Small weights must be added at both ends of a servo motor's rotor after its magnets are on. This ring carries them.
- Rotor: 0.37 kg, up to 5000 rpm. To run at grade G2.5, each end may keep 0.9 g·mm of unbalance.
- Shaft seat: 16.04 mm across; the ring must stay put by itself.
- Magnets: they end against the ring, between 12.8 and 15.8 mm from the axis, and their field must not be short-circuited.
- Stator bore round the ring: 33 mm.
- Space along the shaft: 2 mm.
- Two to a motor, 120,000 a year.

Steel next to the magnets' ends would draw their flux across from pole to pole. Brass C260 doesn't, it is dense, and it stamps cleanly.

The ring is 1.52 mm thick with a 16 mm bore, so the shaft holds it with 0.04 mm of interference. At 30 mm across it backs most of each magnet's end and still clears the stator by 1.5 mm all round.

Ten 2 mm holes on a 12 mm radius take the weights. A brass plug filling one hole weighs 3.14 × 1.52 × 0.0085 = 0.041 g, and at 12 mm it corrects 0.49 g·mm. That step is finer than the 0.9 g·mm allowed, and nothing has to be drilled near the magnets.

A progressive die pierces the holes, then cuts bore and rim in one stroke. The two are therefore concentric, and the ring adds little unbalance of its own.

CAD program (CadQuery, mm):

```python
"""Balance ring."""

import cadquery as cq

CORE_SEAT = 16
POLES = 10
BALANCE_D, BALANCE_T, BALANCE_HOLE, BALANCE_R = 30, 1.52, 2, 12

result = (
    cq.Workplane("XY")
    .circle(BALANCE_D / 2)
    .circle(CORE_SEAT / 2)
    .extrude(BALANCE_T)
    .faces(">Z")
    .workplane(origin=(0, 0, 0))
    .polarArray(BALANCE_R, 0, 360, POLES)
    .hole(BALANCE_HOLE)
)
```
